Two of these bulkheads shut in the battery bay of a robot, one at each end; that makes 24 a year. Heights count from the floor's upper face, and widths from the centre line.

The 5052 side walls stand 139.2 mm out up to 69 mm high, step out at 45 degrees to 157.2 mm at 87 mm, and go on upright to 165 mm.

The batteries, 21.2 kg together and 168 mm high on their tray, press on the bulkhead at up to 3 g. A hold-down bar above them needs an M6 thread on a level seat, 163.2 mm high and 21 mm behind the face toward the batteries. It pulls up there with 312 N.

Cable bundles up to 15 mm thick pass on both sides, at 125 mm out and 135 and 103 mm high, and at 120 mm out and 39 mm high. The robot shakes, so nothing may chafe.

One sheet can be wall, cable guide and anchor. I cut it from 3.2 mm 5052 to follow the side walls with 0.2 mm of gap, step included, so that it can be welded along both edges and the floor. That ties the two walls together as well as stopping the batteries.

The wall ends 153 mm up. Only a 60 mm wide tongue rises further and folds away from the batteries into a 30 mm flange, whose top is the seat at 163.2 mm. The screw's 312 N acts 19.4 mm from the middle of the wall, so the bend takes 6.1 N m on 102 mm³, or 59 MPa. An 8.7 mm hole takes a clinch nut from below, because the sheet is too thin for a good M6 thread. It is drilled, for the press fit.

Six 20 mm holes take rubber grommets with a 15 mm bore. The lower pair leaves 9 mm of metal to the rib's edge.

The part in OpenSCAD (millimetres):

```openscad
// Cross rib. A bulkhead of the battery bay, with a flange for the battery clamp.
// y = 0 is its face toward the batteries, and the floor's upper face lies at z = 17.2.

$fn = 96;
eps = 0.01;

PLATE = 4.8;
SHEET = 3.2;
PLATE_BEND = 6;
SHEET_BEND = 4;
HULL_HALF = 144;
BELLY = 14;
WAIST_STEP = 18;
WAIST_LOW = 102;
WAIST_HALF = HULL_HALF + WAIST_STEP;
FLOOR_TOP = BELLY + SHEET;
WELD_GAP = 0.2;
EDGE_R = 3;
BATTERY = [195, 130, 165];  // BCI U1 case; the bay takes them to 197 x 132, and from 155 to 170 high
RIB_Y = 135;
RIB_SIDE_TOP = 170;
RIB_FLANGE = 30;
RIB_FLANGE_W = 60;
BATTERY_Z = FLOOR_TOP + SHEET;
BATTERY_TOP = BATTERY_Z + BATTERY[2];
PAD_T = 10;
PAD_SQUEEZE = 3;
CLAMP_SPACER = [6.4, 13, 12];  // bore, outside, length; lengths from 2 to 17 set the clamp to other batteries
CLAMP_Z = BATTERY_TOP + PAD_T - PAD_SQUEEZE;
RIB_TOP = CLAMP_Z - CLAMP_SPACER[2];
CLAMP_SCREW_Y = RIB_Y + 21;
CLINCH_NUT = [8.7, 0.9, 11, 4];  // M6: shank and body, each across and high
LANES = [[125, 152], [125, 120], [120, 56]];  // x and z of the cables' ways along each wall, beside the batteries
GROMMET_HOLE = 20;
SIDES = [-1, 1];

function xy(p) = [p[0], p[1]];
function unit(v) = v / norm(v);

// Points of the arc that rounds corner p, between its neighbours a and b.
function arc(a, p, b, r) =
    let (
        u = unit(a - p),
        v = unit(b - p),
        h = acos(u * v) / 2,
        c = p + unit(u + v) * r / sin(h),
        start = p + u * r / tan(h) - c,
        from = atan2(start[1], start[0]),
        sweep = (180 - 2 * h) * sign(v[0] * u[1] - v[1] * u[0]),
        n = ceil($fn * abs(sweep) / 360)
    )
    [for (i = [0 : n]) c + r * [cos(from + sweep * i / n), sin(from + sweep * i / n)]];

// A closed outline; a third number rounds that corner.
module outline(points) {
    n = len(points);
    polygon([
        for (i = [0 : n - 1])
            let (p = points[i])
            each len(p) > 2
                ? arc(xy(points[(i + n - 1) % n]), xy(p), xy(points[(i + 1) % n]), p[2])
                : [p]
    ]);
}

function both_sides(half) = concat(
    half,
    [for (i = [len(half) - 1 : -1 : 0])
        let (p = half[i])
        len(p) > 2 ? [-p[0], p[1], p[2]] : [-p[0], p[1]]]
);

// The rib's edge follows the side plate's inner face, a weld gap away.
inset = PLATE + WELD_GAP;
rise = inset * tan(45 / 2);
half = [
    [HULL_HALF - inset, FLOOR_TOP],
    [HULL_HALF - inset, WAIST_LOW - WAIST_STEP + rise, PLATE_BEND + inset],
    [WAIST_HALF - inset, WAIST_LOW + rise, PLATE_BEND + PLATE - inset],
    [WAIST_HALF - inset, RIB_SIDE_TOP]
];

module web() {
    translate([0, SHEET, 0])
        rotate([90, 0, 0])
            linear_extrude(SHEET)
                outline(both_sides(half));
}

module flange() {
    intersection() {
        // bent section
        rotate([90, 0, 90])
            linear_extrude(RIB_FLANGE_W + 2, center = true)
                outline([
                    [RIB_FLANGE + 1, RIB_TOP],
                    [0, RIB_TOP, SHEET_BEND + SHEET],
                    [0, RIB_SIDE_TOP - eps],
                    [SHEET, RIB_SIDE_TOP - eps],
                    [SHEET, RIB_TOP - SHEET, SHEET_BEND],
                    [RIB_FLANGE + 1, RIB_TOP - SHEET]
                ]);
        // plan, with the free corners rounded
        translate([0, 0, RIB_SIDE_TOP - 1])
            linear_extrude(RIB_TOP - RIB_SIDE_TOP + 2)
                outline([
                    [-RIB_FLANGE_W / 2, -1],
                    [RIB_FLANGE_W / 2, -1],
                    [RIB_FLANGE_W / 2, RIB_FLANGE, EDGE_R],
                    [-RIB_FLANGE_W / 2, RIB_FLANGE, EDGE_R]
                ]);
    }
}

module rib() {
    difference() {
        union() {
            web();
            flange();
        }
        for (side = SIDES, lane = LANES)
            translate([side * lane[0], SHEET + eps, lane[1]])
                rotate([90, 0, 0])
                    cylinder(d = GROMMET_HOLE, h = SHEET + 2 * eps);
        translate([0, CLAMP_SCREW_Y - RIB_Y, RIB_TOP - SHEET - eps])
            cylinder(d = CLINCH_NUT[0], h = SHEET + 2 * eps);
    }
}

rib();
```
